- Two of these hold the rear wheel of a child's balance bike, one on each side.
- Datum: centre of the rear axle.
- Axle: M8 bolt. The wheel's spacers end 42 mm from the middle plane, and this part is clamped against them.
- Main tube: 38 mm across, level, in the middle plane at axle height. Its rear end is 199 mm ahead of the datum and it runs straight for 82 mm. This part is fixed to its side for good.
- Tyre: 272 mm across, 45 mm wide; keep 12 mm or more away.
- An axle cover is fixed to the outer side by a 2.9 mm tapping screw, 37 mm ahead of the datum.
- Load: 220 N upward at the axle, plus knocks from kerbs.
- Outdoors, 120,000 a year; one piece should serve left and right.

A steel tube with a single bend does it: straight past the tyre for 192 mm, then 55° inward on a 38 mm radius, two diameters, to the main tube. The inner side keeps 42 mm from the middle plane along the wheel, so the tyre has 19.5 mm of air.

The weld is 234 mm from the axle, which makes 220 N x 234 mm = 52 N m. S355 tube of 19 x 1.5 mm has 335 mm³, so it sees 154 MPa, against 355. Kerb blows with side load may still yield the weld locally and need a test.

The axle end is pressed flat to 3 mm, flush with the wheel's side, and pierced 8.4 mm. That gives the bolt a flat seat without a welded-on plate. The other end is coped to the 38 mm tube.

A 2.4 mm pilot for the cover's screw goes through the outer wall only. The shape is symmetrical about the plane of its bend, so turning it over makes the other side.

CAD program (CadQuery, mm):

```python
"""Rear stay. The origin is on the axle's line, 51.5 mm to the side of the brief's datum; z points ahead, and the wheel is towards -x."""

from math import atan2, cos, degrees, pi, radians, sin
import cadquery as cq

MAIN_D = 38
FLARE = 1.2  # a tube that is pressed flat is round again so many diameters further on
STAY_D, STAY_BEND = 19, (192, 38, 55)
LEG_WALL, FLAT_X = 1.5, 42
FLAT_L, AXLE_HOLE = 24, 8.4
COVER_SCREW_Z = 37
COVER_PILOT = 2.4


def flat_width(d, wall=LEG_WALL):
    return pi * (d - wall) / 2 + wall


def flat_outline(d, z, inset=0):
    """The outline of the flat end at height z, a slot along y, from the middle of its +x side."""
    x, y = LEG_WALL - d / 2, flat_width(d) / 2 - LEG_WALL
    r = LEG_WALL - inset
    return (
        cq.Workplane("XY", origin=(0, 0, z))
        .moveTo(x + r, 0)
        .lineTo(x + r, y)
        .threePointArc((x, y + r), (x - r, y))
        .lineTo(x - r, -y)
        .threePointArc((x, -y - r), (x + r, -y))
        .close()
    )


def round_outline(d, z, inset=0):
    """The round outline at height z, in one arc for each edge of the flat one."""
    corner = degrees(atan2(flat_width(d) / 2 - LEG_WALL, LEG_WALL - inset))
    angles = (0, corner, 180 - corner, 180 + corner, 360 - corner, 360)
    return cq.Wire.assembleEdges(
        [
            cq.Edge.makeCircle(d / 2 - inset, cq.Vector(0, 0, z), cq.Vector(0, 0, 1), a, b)
            for a, b in zip(angles, angles[1:])
        ]
    )


def leg_reach(d, radius, angle):
    """The straight from a leg's bend to the middle plane."""
    return (FLAT_X + d / 2 - radius * (1 - cos(radians(angle)))) / sin(radians(angle))


def leg(d, straight, radius, angle, host_d):
    """The axle goes along x through the origin; that end is pressed flat to the wheel's side, the other coped to a tube of host_d."""
    round_at = FLAT_L / 2 + FLARE * d

    def flare(inset):
        outlines = [flat_outline(d, FLAT_L / 2, inset).val(), round_outline(d, round_at, inset)]
        return cq.Workplane(obj=cq.Solid.makeLoft(outlines))

    def on_bend(a):
        return (-radius * (1 - cos(radians(a))), straight + radius * sin(radians(a)))

    path = (
        cq.Workplane("XZ")
        .moveTo(0, round_at)
        .lineTo(0, straight)
        .threePointArc(on_bend(angle / 2), on_bend(angle))
        .polarLine(leg_reach(d, radius, angle), 90 + angle)
    )
    tube = (
        cq.Workplane("XY", origin=(0, 0, round_at))
        .circle(d / 2)
        .circle(d / 2 - LEG_WALL)
        .sweep(path)
    )
    part = (
        flare(0)
        .cut(flare(LEG_WALL - 0.01))
        .union(flat_outline(d, -FLAT_L / 2).extrude(FLAT_L))
        .union(tube)
    )
    for z, hole, side in ((0, AXLE_HOLE, -1), (COVER_SCREW_Z, COVER_PILOT, 1)):
        part = part.cut(cq.Workplane("YZ").center(0, z).circle(hole / 2).extrude(side * d))
    host = cq.Workplane("XY").center(-FLAT_X - d / 2, 0).circle(host_d / 2).extrude(2 * straight)
    return part.cut(host)


result = leg(STAY_D, *STAY_BEND, MAIN_D)
```
